Welding current leaves a turning table through two sprung copper-graphite brushes. Your part guides them.

It stands on an insulating plate, 12.7 mm thick, 96 wide and ending 178 mm from the spindle's axis. Heights are from that plate's top; the table's back is at 41.8 mm. The brushes are 16 mm radially by 40 along the track and 32 long, with 4.5 mm chamfers on their long edges. Their centres lie at a radius of 165.5 mm, 8° to either side of the plate's centre line. Springs push them from the plate, and go slack once a brush's foot is 22 mm above it.

Each brush has a 7 mm copper braid leaving its inner side at 15.3 mm; it rises 6 mm as the brush wears. Clamp nuts and their washers sweep past out to a radius of 156.5 mm, down to a height of 25 mm.

Brushes carry 150 A each through the braids. They must slide freely in dusty air and stay put when the table is removed. 300 a year.

Two deep pockets at a slight angle to each other make this a milled block. Brass C360 cuts cleanly, does not rust and lets the brushes slide.

The block is 38.1 × 96 × 36 mm, flush with the plate's outer edge and 5.8 mm short of the table. New brushes sit 26 mm deep in it, so they stand steady. With the table off, the springs lift them 12 mm and go slack, which leaves 14 mm in the pockets. The inner wall, cut down for the nuts, then holds only 2.5 mm of them, but what stands of the pockets' inner corners above it keeps them from tipping inward, so they stay put.

The pockets are 16.2 × 40.2 mm, 0.2 mm over the brush. Their 5.2 mm corners suit a 10 mm cutter and clear the chamfers of a centred brush by 0.06 mm. A brush pushed aside touches them just before the walls, which leaves it 0.13 mm of play. The outer wall is about 4 mm at its thinnest.

Inside a radius of 160 mm the top is cut down to 24.5 mm, so the clamp nuts pass. A slot 9.5 mm wide opens each pocket inward from a height of 11 mm upward, which lets the braid rise with the brush through its whole wear.

Two M5 threads, 9 mm deep, come up from below, so no screw head stands near the table or the nuts.

CAD program (build123d, mm):

```python
"""Brush holder."""

from math import radians, tan
from build123d import *

PITCH = {3: 0.5, 4: 0.7, 5: 0.8, 6: 1, 8: 1.25, 10: 1.5, 18: 2.5}
BRUSH_SPLAY = 8
BRUSH_R = 165.5
BRUSH = (16, 40, 32)
BRUSH_PLAY = 0.2
BRUSH_POCKET_R = 5.2
INSULATOR_TO = 178
INSULATOR_W = 96
HOLDER_SCREWS = [(146.5, -36), (146.5, 36)]
HOLDER_TAP = 9
HOLDER_L, HOLDER_H, HOLDER_LEDGE, HOLDER_LEDGE_R = 38.1, 36, 24.5, 160
BRAID_SLOT = 9.525
BRAID_FLOOR = 11
UP = (Align.CENTER, Align.CENTER, Align.MIN)


def half_section(*corners):
    """The half section of a round piece about Z. A corner is (diameter, z) or (diameter, z, chamfer)."""
    with BuildSketch() as flat:
        Polygon(*[(corner[0] / 2, corner[1]) for corner in corners], align=None)
        for d, z, *size in corners:
            if size:
                chamfer(flat.vertices().sort_by_distance((d / 2, z, 0))[0], size[0])
    return Plane.XZ * flat.sketch


def drill_point(d):
    return d / 2 / tan(radians(59))


def tap_drill(d):
    return round(d - PITCH[d] + 0.01, 1)


def drill_depth(d, depth):
    """How deep a blind hole is drilled for a thread of that depth."""
    return depth + 2 * PITCH[d]


def tapped_hole(d, depth):
    """A blind thread from z = 0 down, with its drilled end."""
    core, end = tap_drill(d), drill_depth(d, depth)
    with BuildPart() as hole:
        revolve(half_section((0, 0), (d, 0), (d, -depth), (core, -depth), (core, -end), (0, -end - drill_point(core))), Axis.Z)
    return hole.part


BRUSH_WAYS = [Rot(0, 0, side * BRUSH_SPLAY) * Pos(BRUSH_R, 0) for side in (-1, 1)]


def brush_way():
    with BuildSketch() as way:
        RectangleRounded(BRUSH[0] + BRUSH_PLAY, BRUSH[1] + BRUSH_PLAY, BRUSH_POCKET_R)
    return way.sketch


with BuildPart() as part:
    with Locations((INSULATOR_TO, 0)):
        Box(HOLDER_L, INSULATOR_W, HOLDER_H, align=(Align.MAX, Align.CENTER, Align.MIN))
    with Locations((0, 0, HOLDER_LEDGE)):
        Cylinder(HOLDER_LEDGE_R, HOLDER_H, align=UP, mode=Mode.SUBTRACT)
    for place in BRUSH_WAYS:
        extrude(place * brush_way(), HOLDER_H, mode=Mode.SUBTRACT)
        with Locations(place * Pos(0, 0, BRAID_FLOOR)):  # the way out for the braid
            Box(HOLDER_L, BRAID_SLOT, HOLDER_H, align=(Align.MAX, Align.CENTER, Align.MIN), mode=Mode.SUBTRACT)
    with Locations(*[Location((x, y, 0), (180, 0, 0)) for x, y in HOLDER_SCREWS]):
        add(tapped_hole(5, HOLDER_TAP), mode=Mode.SUBTRACT)

result = part.part
```
